The underside of a robot's pelvis shows screw heads and tool holes between two hip drives. A guard is to close it and take knocks in handling. Datum: the axis of the barrel-shaped pelvis, x across, y rearward, z up.
- Pelvis: 84 mm radius, with a flat at z = −80 that is 51 mm long in y. It is only about 20 mm wide there.
- Two M3 threads in the flat at x = 0, y = ±23.
- Openings in the pelvis that must stay free: at the front a slot 16 mm wide and 9.5 mm high, centred at x = 0, z = −42; at the rear two upright cable slots, 9.5 mm wide, at x = ±11.5, which reach down to z = −49.8.
- Hip drives on both sides: 167 mm across, axes crossing at z = 11.7 and falling outward by 18°. Their rear faces lie 38 mm out from the crossing, their fronts 78 mm. A ring on each front, 177 mm across, reaches 9 mm back over the drive.
- The drives must come off without straining the guard.
- Indoors; the guard must come off with a hex key.
- Two a year.

The room left is an odd wedge between two tilted cylinders and a barrel. Milling it would take several set-ups; printed in PA12 powder it costs no more than a plain block, and at two a year no tool pays.

I start from a body turned about the pelvis axis, up to 93 mm in radius, and cut the neighbours out of it. The inside follows the barrel with 0.3 mm of play and fills the flat, so the guard cannot turn about the barrel. Each drive gets a 168 mm pocket, half a millimetre clear all round, and the guard ends 1 mm short of the drive's ring.

Under the belly the guard is up to 13 mm thick, where knocks land; on the curved front and rear it is under 9 mm. It wraps up to 50 mm below the axis. Two M3 screws hold it from below, their heads sunk on a 3 mm floor. Two small tabs rise from the front edge.

The model, in CadQuery:

```python
"""Pelvis guard. The origin is where the drives' axes cross, 11.7 mm above the pelvis axis."""

from math import cos, radians, sin
import cadquery as cq

CANT = 18  # the hip pitch axes fall outward
PITCH_U = 78
LARGE_RIBS = 159
RIB_R = 4
DRIVE_LEN = 40
PELVIS_FACE = PITCH_U - DRIVE_LEN
PELVIS_R = 84
PELVIS_Z = -PELVIS_FACE * sin(radians(CANT))
GUARD_SCREWS = [(0, -23), (0, 23)]
M3_CLEARANCE, M3_HEAD = 3.4, 6.1


def pitch_frame(side):
    """A plane on the +x side (side 1), or its counterpart on the -x side (side -1)."""
    c, s = cos(radians(CANT)), sin(radians(CANT))
    return cq.Plane(origin=(side * PITCH_U * c, 0, -PITCH_U * s), xDir=(0, 1, 0), normal=(-side * c, 0, s))


flat = PELVIS_Z - PELVIS_R + 4
rim = PELVIS_Z - 50

belly = [(-44, -88), (-33, -92), (-22, -90), (0, -93), (22, -90), (33, -92), (44, -88)]
part = (
    cq.Workplane("XZ", origin=(0, 0, PELVIS_Z))
    .moveTo(*belly[0])
    .threePointArc(belly[1], belly[2])
    .threePointArc(belly[3], belly[4])
    .threePointArc(belly[5], belly[6])
    .lineTo(44, 0)
    .lineTo(-44, 0)
    .close()
    .revolve(360, (0, 0), (1, 0))
)

tabs = (
    cq.Workplane("XZ", origin=(0, 0, rim + 1.5))
    .rarray(31, 1, 2, 1)
    .rect(11, 13)
    .extrude(100)
    .edges("|Y")
    .fillet(2)
)
envelope = (
    cq.Workplane("XY", origin=(0, 0, -110))
    .box(100, 200, rim + 110, centered=(True, True, False))
    .union(tabs)
)
part = part.intersect(envelope)

pelvis = (
    cq.Workplane("YZ", origin=(0, 0, PELVIS_Z))
    .circle(PELVIS_R + 0.3)
    .extrude(50, both=True)
    .intersect(cq.Workplane("XY", origin=(0, 0, flat)).box(100, 180, -flat, centered=(True, True, False)))
)
part = part.cut(pelvis)

for side in (1, -1):
    drive = cq.Workplane(pitch_frame(side))
    part = part.cut(
        drive.workplane(offset=-10).circle((LARGE_RIBS + 2 * RIB_R + 1) / 2).extrude(DRIVE_LEN + 0.3 + 10)
    )
    part = part.cut(drive.workplane(offset=-20).circle(240 / 2).extrude(30))

screws = cq.Workplane("XY", origin=(0, 0, flat - 20)).pushPoints(GUARD_SCREWS)
part = part.cut(screws.circle(M3_CLEARANCE / 2).extrude(20))
part = part.cut(screws.circle(M3_HEAD / 2).extrude(17))

result = part
```
